One motor, fixed at the right of a laser cutter's frame, drives both belts of its gantry, and this shaft takes the turn across to the left so that the gantry stays square. It joins two 12 mm stub shafts whose ends are 1444 apart, through bought clamp couplings. The nearest bearings on the stubs are 1570 apart, and nothing supports it between them. It turns at up to 556 rpm and passes up to 2.2 N m to a pulley of 11.5 pitch radius, where it should lag by less than 0.1 mm. It lies in the fume of the cutting space. Yearly need: 300.

Whirling and twist set the diameter; strength doesn't. A plain 16 mm steel bar on bearings 1570 apart whirls at about 780 rpm, clear of the 556 it runs at. A 12 mm bar would whirl near 590, almost at running speed.

Twist at 2.2 N m over 1442 mm is 0.006 rad, which is 0.07 mm at the belt. With 12 mm it would be three times that, well over the 0.1 allowed.

So the piece is C45 bright bar, used at its drawn diameter, since the clamp couplings take it as it is. It is cut to 1442, which leaves 1 mm to each stub. The couplings come in halves that close round the bar, so it lifts in between the stubs. Both ends get a 0.5 chamfer to take off the sharp edge, and there are no keyways or flats to machine. Zinc plating keeps rust off in the fume.

The model, in build123d:

```python
"""Cross shaft."""

from functools import cache
from build123d import *

LEAD_IN = 0.5
SHAFT_ENDS = {"idler": 12, "x": 52, "y": 71}
Y_UNIT_X = 793
CROSS_SHAFT = 16
CROSS_LENGTH = 2 * (Y_UNIT_X - SHAFT_ENDS["y"]) - 2


def level(z):
    return Plane.XY.offset(z)


def discs(plane, d, points=((0, 0),)):
    with BuildSketch() as sketch:
        with Locations(*points):
            Circle(d / 2)
    return plane * sketch.sketch


@cache
def make_cross_shaft():
    with BuildPart() as part:
        extrude(discs(level(0), CROSS_SHAFT), amount=CROSS_LENGTH / 2, both=True)
        chamfer(part.edges().filter_by(GeomType.CIRCLE), LEAD_IN)
    return part.part


result = make_cross_shaft()
```
